- Spans between two legs of a drone and carries the payload, converters and battery hung on it.
- Datum: middle of the span. Each end sits in a leg fitting: bore 28.2 mm, mouth at x = ±200, floor at ±230. Each fitting has a 4.1 mm cross hole at x = ±215, level, and on opposite sides of the tube.
- Two rails clamp round it at x = ±80, each 16 mm wide with a 28.15 mm bore.
- Worst load, in a gust with the cable pulling: 700 N down at one rail and 350 N at the other.
- Outdoors. Every gram is flown.
- 120 a year.

With supports at the fittings' mouths, 400 mm apart, the heavier rail's side carries 595 N. The moment there is 595 x 0.12 = 71 N m. A 28 x 2 mm tube has a section modulus of 992 mm³, so it sees 72 MPa. That is low for 7075-T6, and the tube weighs only 0.21 kg.

The outside is 28 mm, which leaves 0.2 mm on the diameter for glue in the fittings and slides through the rails' clamps. I saw it to 460 mm, so that it reaches both floors.

Two 4.1 mm holes, 15 mm from the ends and on opposite sides, are drilled in a jig for the rivets that back the glue. No hole lies near the rails, where the bending is greatest.

The part in CadQuery (millimetres):

```python
"""Cross tube. Drawn along z from the middle of the span: the brief's x is z here, and y is level."""

from math import radians, tan
import cadquery as cq

BOTH = (1, -1)
RIVET_HOLE = 4.1
TUBE_WALL = 2
LEG_LEAN = 20
SKID_AT = 455
SLEEVE = 50
LEG_TUBE = 28
TEE_SOCKET = 30
CROSS_TEE_FLOOR = 23
CROSS_HEIGHT = 580


def leg_x(height):
    return SKID_AT - (height - SLEEVE / 2) * tan(radians(LEG_LEAN))


CROSS_HALF = leg_x(CROSS_HEIGHT) - CROSS_TEE_FLOOR

tube = (
    cq.Workplane("XY", origin=(0, 0, -CROSS_HALF))
    .circle(LEG_TUBE / 2)
    .circle(LEG_TUBE / 2 - TUBE_WALL)
    .extrude(2 * CROSS_HALF)
)

for s in BOTH:
    rivet_hole = (
        cq.Workplane("XZ", origin=(0, s * LEG_TUBE / 2, s * (CROSS_HALF - TEE_SOCKET / 2)))
        .circle(RIVET_HOLE / 2)
        .extrude(s * (TUBE_WALL + 1))
    )
    tube = tube.cut(rivet_hole)

result = tube
```
